A refrigerator's cooling unit is built and tested at the bench, then lowered onto the cabinet's roof, on a base that carries it all. With x from the centreline and y from the front in mm, the roof has M4 nuts at (±270, 91) and (±270, 759), and an evaporator tub's foot, 420 × 344, centred at (0, 558), must rest on the roof itself. A 7 kg compressor stands on self-clinching M6 studs at x = -285 and -215, y = 150 and 320; M4 fixings serve (±60, 197) from below and (-193, 127), (-306, 590), (±240, 640), (170, 170), (322, 170), (292, 250) and (292, 550) from above; pipe clips push in at (-318, 125) and (-318, 350), a circuit board stands on self-clinching 4.2 mm standoffs at x = 191 and 301, y = 120 and 220, and a 10 mm tube rises at (-254, 682). Build 2,000 yearly, for damp air.

Nuts and screw heads need room under the base, yet the tub must still reach the roof. I therefore raise the sheet 12 mm on its own folded edges and cut a window for the tub.

The sheet is 1.5 mm galvanised steel, 666 × 650 mm. Front and rear edges fold down and then outward into 16 mm feet, where four screws reach the roof's nuts from above. The sides fold down as plain skirts. Together they leave 10.5 mm below the sheet, enough for M4 weld nuts 6 mm high, and stiffen it while the loaded unit is lifted.

The window is 423 × 347 mm, 1.5 mm clear of the tub's foot all round. The lead tube gets a 16 mm hole, so the unit can come down over it without being placed exactly.

All other holes are plain: 6 mm for the compressor's studs, 4.2 mm for the standoffs and 5 mm for nuts, screws and clips. They are laser cut in one setting before folding, so every fixing on the raised sheet keeps its place relative to the others. The four holes in the feet each lie beyond two bends and move with the folding. Their front and rear rows, 668 mm apart, must match the roof's nuts within 1 mm, which is all that 5 mm holes allow M4 screws.

The model, in FreeCAD:

```python
"""Deck. Carries the whole unit, which is built and tested on it before it goes on the roof."""

import math

import FreeCAD as App
import Part
from FreeCAD import Vector

ROOF = 1855
CONDUIT_D = 10
CONDUITS = [(-254, 58), (-254, 682)]
CLEAR = 5
DECK_H, DECK_T, DECK_X, DECK_Y = 12, 1.5, 333, (100, 750)
DECK = ROOF + DECK_H
COIL_H = 150
TUBE_PITCH = 36
PLENUM = 66
MOUTH = 150
SOCKET = 8
CAPILLARY = 2
TUB_W = 460
TUB_Y = 558
TUB_FOOT = (420, 344)
CONDENSER = Vector(0, 120, DECK + COIL_H / 2)
LIQUID = CONDENSER + Vector(SOCKET - MOUTH, -0.5 * TUBE_PITCH, 1.5 * TUBE_PITCH)
COMPRESSOR = Vector(-250, 235, DECK + 12)
INTAKE = Vector(-30, 120, 117)
BACK = COMPRESSOR + INTAKE
LAGGING_X = BACK.x - CAPILLARY / 2
CAPILLARY_X = -318
BOARD, BOARD_AT = (120, 110, 1.6), Vector(246, 170, DECK - DECK_T + 8)
BRIDGE = (280, 72)
BRIDGE_AT = Vector(292, 400, DECK)
SIDES = (-1, 1)
MOUNTS = [Vector(COMPRESSOR.x + 35 * i, COMPRESSOR.y + 85 * j, DECK) for i in SIDES for j in SIDES]
BOARD_HOLES = [Vector(i * (BOARD[0] / 2 - 5), j * (BOARD[1] / 2 - 5), 0) for i in SIDES for j in SIDES]
CAPILLARY_CLIPS = [Vector(CAPILLARY_X, y, DECK) for y in (125, 350)]
STRAP_Y, STRAP_T, BOX_W, EARS = 640, 1, 132, 9
SCREWS = {
    "deck": [Vector(s * 270, y, ROOF + DECK_T) for s in SIDES for y in (DECK_Y[0] - EARS, DECK_Y[1] + EARS)],
    "shroud": [Vector(s * 60, CONDENSER.y + PLENUM + 11, DECK - DECK_T) for s in SIDES],
    "stays": [Vector(-193, LIQUID.y + 25, DECK), Vector(LAGGING_X - 25, 590, DECK)],
    "strap": [Vector(s * (TUB_W / 2 + STRAP_T + EARS), STRAP_Y, DECK) for s in SIDES],
    "box": [Vector(BOARD_AT.x + s * (BOX_W / 2 + STRAP_T + EARS), BOARD_AT.y, DECK) for s in SIDES],
    "bridge": [BRIDGE_AT + Vector(0, s * (BRIDGE[0] / 2 + STRAP_T + EARS), 0) for s in SIDES],
}
NUTS = [at for name in ("stays", "box", "strap", "bridge") for at in SCREWS[name]]


def holes(places, d, reach=12):
    return [Part.makeCylinder(d / 2, 2 * reach, at - Vector(0, 0, reach)) for at in places]


def section(corners):
    """Cross-section of a folded sheet, from its square corners and their radii."""
    bends = []
    for i, (p, r) in enumerate(corners):
        a = (corners[i - 1][0] - p).normalize()
        b = (corners[(i + 1) % len(corners)][0] - p).normalize()
        bends.append((p + a * r, p + (a + b) * (r * (1 - math.sqrt(0.5))), p + b * r))
    edges = []
    for i, (start, middle, end) in enumerate(bends):
        edges.append(Part.makeLine(bends[i - 1][2], start))
        if corners[i][1]:
            edges.append(Part.Arc(start, middle, end).toShape())
    return Part.Face(Part.Wire(edges))


def flange(profile, start, out, along):
    """A flange with its profile given as (outwards, up, radius) from the sheet's edge."""
    return section([(start + out * u + Vector(0, 0, v), r) for u, v, r in profile]).extrude(along)


bend = DECK_T  # inside radius
back = bend + DECK_T
tip = DECK_T - DECK_H
foot = 16
width, depth = 2 * (DECK_X - back), DECK_Y[1] - DECK_Y[0] - 2 * back
under = DECK - DECK_T
middle = Vector(0, sum(DECK_Y) / 2, 0)

sheet = Part.makeBox(width, depth, DECK_T, Vector(-DECK_X + back, DECK_Y[0] + back, under))
leg = flange(
    [
        (-back - 1, DECK_T, 0),
        (0, DECK_T, back),
        (0, tip + DECK_T, bend),
        (foot, tip + DECK_T, 0),
        (foot, tip, 0),
        (-DECK_T, tip, back),
        (-DECK_T, 0, bend),
        (-back - 1, 0, 0),
    ],
    Vector(-DECK_X + back, DECK_Y[0], under), Vector(0, -1, 0), Vector(width, 0, 0))
skirt = flange(
    [
        (-back - 1, DECK_T, 0),
        (0, DECK_T, back),
        (0, tip, 0),
        (-DECK_T, tip, 0),
        (-DECK_T, 0, bend),
        (-back - 1, 0, 0),
    ],
    Vector(-DECK_X, DECK_Y[0] + back, under), Vector(-1, 0, 0), Vector(0, depth, 0))
deck = sheet.multiFuse([
    leg, leg.mirror(middle, Vector(0, 1, 0)),
    skirt, skirt.mirror(middle, Vector(1, 0, 0)),
]).removeSplitter()

tub = Part.makeBox(
    TUB_FOOT[0] + 3, TUB_FOOT[1] + 3, 4,
    Vector(-(TUB_FOOT[0] + 3) / 2, TUB_Y - (TUB_FOOT[1] + 3) / 2, DECK - 2))
cuts = [tub]
cuts += holes(SCREWS["deck"], CLEAR, 3)
cuts += holes(NUTS + SCREWS["shroud"] + CAPILLARY_CLIPS, CLEAR)
cuts += holes(MOUNTS, 6)
cuts += holes([Vector(*CONDUITS[1], DECK)], CONDUIT_D + 6)
cuts += holes([BOARD_AT + at for at in BOARD_HOLES], 4.2)

result = deck.cut(cuts).removeSplitter()
Part.show(result)
```
